An electrician opens this cover to reach 460 V switchgear in a box on a conveyor. Closed, it must keep coolant out.

Datum: the box's rear edge, at half its height; x forward, y up.
- The box's face is 430 mm long and 210 mm high.
- Six bosses with M4 threads stand 3.8 mm proud of it, at x 20, 195 and 370, y ±93. Their ends are 7 mm across, and the cover bears on them.
- A foam gasket, 6 mm thick when free, is glued to the cover and runs round its edge, 12 mm wide at the ends and 18 mm along top and bottom. Its front strip may lie at x 378 to 390.
- A cable gland's hexagon begins at x 394.
- The cover carries no controls or wires, but must be earthed through its seats.
- One a machine, 200 a year.

With nothing mounted on it, the cover can be a flat plate. DC01 sheet of 2 mm, laser cut to 390 × 210 mm, weighs 1.3 kg and lifts off in one hand.

It covers the box's full height but stops at x 390: that backs the whole front strip of the gasket and leaves 4 mm to the gland. The gasket is pressed from 6 to 3.8 mm by the bosses, not by how hard someone tightens, so the plate isn't drawn into waves between the screws.

Six 5 mm holes take the M4 screws with a millimetre of play, since the bosses are welded in. A ring 1 mm wide remains on each 7 mm boss; there the paint is left off, and the bare contact earths the cover. Corners have a 2 mm radius, and the outer edges are broken by 0.4 mm for the hands.

CAD program (build123d, mm):

```python
"""Switch box cover."""

import math
from build123d import *

SHEET_BREAK = 0.4  # ground on the open cut edges of pieces that are too large to tumble
WIDE_M4 = 5
BOX_L = 430
BOX_H = 210
BOX_T = 2
GLAND_LIP = 52
GASKET_W = 12
DOOR_L = BOX_L - GLAND_LIP + GASKET_W
DOOR_SCREWS = [(x, y) for y in (-93, 93) for x in (20, DOOR_L / 2, DOOR_L - 20)]
CUT = Mode.SUBTRACT


def outline_edges(sheet):
    """The edges round both sides of a flat or folded sheet, without those of its holes."""
    meeting = {}
    for face in sheet.faces():
        for edge in face.edges():
            meeting.setdefault(edge, []).append(face)
    sides, edges = list(sheet.faces().sort_by(SortBy.AREA)[-2:]), []
    for face in sides:
        for edge in face.outer_wire().edges():
            other = next(f for f in meeting[edge] if not f.is_same(face))
            if other.normal_at(edge @ 0.5).dot(face.normal_at(edge @ 0.5)) < 0.5:
                edges.append(edge)
            elif other not in sides:
                sides.append(other)
    return edges


def switch_box_cover_blank():
    with BuildPart() as door:
        with BuildSketch():
            RectangleRounded(DOOR_L, BOX_H, 2, align=(Align.MIN, Align.CENTER))
            with Locations(DOOR_SCREWS):
                Circle(WIDE_M4 / 2, mode=CUT)
        extrude(amount=BOX_T)
    return door.part


blank = switch_box_cover_blank()
seam = math.inf

with BuildPart() as sheet:
    add(blank)
    chamfer([edge for edge in outline_edges(sheet.part) if abs((edge @ 0.5).Y - seam) > SHEET_BREAK], SHEET_BREAK)

result = sheet.part
```
